In each of a drone's four folding arms, a pin keeps a spring and a sliding catch captive until the body is closed, and then spaces the two body shells for the hinge screw. Measured up from the arm's underside, the lower shell's seat is at −1 mm in a 5.35 mm recess, and the upper shell's face at 12.4 mm. The catch has a 4.25 mm bore, opened to 5.5 mm below 1.8 mm; the arm's web has a 4.2 mm hole from 9.8 to 11.0 mm. A DIN 7993 A4 snap ring, of 0.8 mm wire, rests on the web. The spring pulls with 34 N, and a 2.2 mm screw passes through the middle. The yearly need is 240,000, for outdoor use.

With a screw through its middle and a ring groove outside, this pin has little wall left, so it is steel. It is round throughout, and free-cutting bar suits turning at 240,000 a year. A nickel coat protects it outdoors.

It is 13.4 mm long, from the lower seat to the upper face, so that the screw's clamping force passes through it. The shank is 4 mm, free in the catch and the web. The foot is 5.2 mm up to 1.4 mm: it enters the catch's wider bore and stays just clear of its shoulder in use, but catches it before the body is closed.

The groove is 3.2 mm across and 0.9 mm wide, and starts level with the web's top at 11.0 mm. Round the 2.4 mm bore that leaves a 0.4 mm wall, or 3.5 mm², so 34 N gives about 10 MPa. Chamfers of 0.3 mm lead both ends in. The large foot at one end lets the pin be turned small end out and parted off in one chucking.

CAD program (build123d, mm):

```python
"""Hinge pin. z from the arm's underside. Its foot and its snap ring keep cam and spring in the arm, which then stands only 0.5 high on the open shell."""

from build123d import *

THIN = 1.2
LEAD_IN = 0.3
PIN_D = 4
PIN_FOOT_D = 5.2
PIN_BORE = 2.4
PIN_FOOT = -1
PIN_SHOULDER = 1.4
PIN_TOP = 12.4
WEB_Z = 9.8
RING_Z = WEB_Z + THIN
RING_GROOVE = (3.2, 0.9)

hole, shank, foot, groove = PIN_BORE / 2, PIN_D / 2, PIN_FOOT_D / 2, RING_GROOVE[0] / 2
with BuildPart() as pin:
    with BuildSketch(Plane.XZ):
        Polygon((hole, PIN_FOOT), (foot - LEAD_IN, PIN_FOOT), (foot, PIN_FOOT + LEAD_IN), (foot, PIN_SHOULDER), (shank, PIN_SHOULDER), (shank, RING_Z), (groove, RING_Z),
                (groove, RING_Z + RING_GROOVE[1]), (shank, RING_Z + RING_GROOVE[1]), (shank, PIN_TOP - LEAD_IN), (shank - LEAD_IN, PIN_TOP), (hole, PIN_TOP), align=None)
    revolve(axis=Axis.Z)

result = pin.part
```
